- Two of these per robot, 40 a year, together keep thrown mud out where two drive motors pass through the hull's front wall.
- Datum: midway between the motor axes, which lie level and 116 mm apart.
- Motors: 80 mm square where they cross the wall, with corners cut so that each flat is 50 mm wide. Connectors farther back stand 72 mm above the axis.
- Wall openings: 94 wide, with corners of 10 mm radius, one on each axis; they reach 75 mm above the axes and 43 mm below.
- Wall threads: M4 at 0 and ±116 mm across, 41 mm above and below the axes.
- A cable grommet, 31 mm across, sits 82.6 mm above the datum.
- A rubber sheet lies between this part and the wall, and does the sealing against the motors.
- Goes on from inside the hull, with the motors already in place.

A one-piece plate with close holes can't pass the connectors, which stand 72 mm above the axis where the motor's own flat is at 40. So the cover splits along the line through both axes. The upper half drops in between wall and connectors, and the lower half slides forward under the motors.

One shape serves both halves, turned by 180°. It is 252 × 82 mm, which overlaps the openings at the outer sides by 21 mm and at the top by 7 mm. A notch of 17 mm radius clears the grommet; on the lower half it is simply unused. On the upper half it leaves only 0.7 mm of wall between itself and the rounded corner of each opening, too little for the rubber, which has the same notch, to seal on. So the 1.5 mm gap between notch and grommet is filled with polyurethane sealant, down to the wall, once both are in place. To take the upper half off later, this sealant is cut, and the gap is filled afresh afterwards.

The cut-outs follow the motor's cross-shaped section with 1.5 mm all round. The metal never touches a motor, and the rubber behind it reaches inward to seal. Three 4.5 mm holes meet the wall's threads.

The plate only presses rubber and stops mud, so 2 mm 5052 sheet is enough. It is laser-cut flat, with no folds, and tumbled to break the edges.

CAD program (CadQuery, mm):

```python
"""Motor shield."""

import math
import cadquery as cq

SIDES = (1, -1)  # the motor at +x, then the one at -x
CLEAR = {3: 3.4, 4: 4.5, 5: 5.5, 6: 6.6, 8: 9, 10: 11}  # ISO 273 clearance holes
CHAIN_PITCH = 15.875
TEETH = 36
LUG_H = 10.3
PITCH_R = CHAIN_PITCH / 2 / math.sin(math.pi / TEETH)
CLEAT_T = 4
GROUSER_H = 9
AXLE_Z = PITCH_R + LUG_H + CLEAT_T + GROUSER_H
GEAR_X = 58
WORM_RISE = 50
WORM_Z = AXLE_Z + WORM_RISE
MOTOR_SQUARE = 80
MOTOR_WAIST = 50
SHIELD_W, SHIELD_H, SHIELD_T, SHIELD_CORNER, SHIELD_ROOM, SHIELD_SCREW = 252, 82, 2, 5, 1.5, (116, 41)
GROMMET_D = 31
FRONT_GROMMET = (0, 247)
SHIELD_HOLES = [(k * SHIELD_SCREW[0], SHIELD_SCREW[1]) for k in (-1, 0, 1)]


def motor_section(length, room=0):
    """The motor behind its flange, with the corners cut away for the flange's screws."""
    square, waist = MOTOR_SQUARE + 2 * room, MOTOR_WAIST + 2 * room
    return (
        cq.Workplane("XY")
        .rect(square, waist)
        .extrude(length)
        .union(cq.Workplane("XY").rect(waist, square).extrude(length))
    )


t = SHIELD_T
room = SHIELD_ROOM

motor = motor_section(t, room)
# the gap round the grommet is filled with sealant, which is left out
grommet = (
    cq.Workplane("XY")
    .center(FRONT_GROMMET[0], FRONT_GROMMET[1] - WORM_Z)
    .circle(GROMMET_D / 2 + room)
    .extrude(t)
)

part = (
    cq.Workplane("XY")
    .box(SHIELD_W, SHIELD_H, t, centered=(True, False, False))
    .edges("|Z")
    .edges(">Y")
    .fillet(SHIELD_CORNER)
)
for s in SIDES:
    part = part.cut(motor.translate((s * GEAR_X, 0, 0)))
part = (
    part.cut(grommet)
    .faces(">Z")
    .workplane(origin=(0, 0, 0))
    .pushPoints(SHIELD_HOLES)
    .hole(CLEAR[4])
)

result = part
```
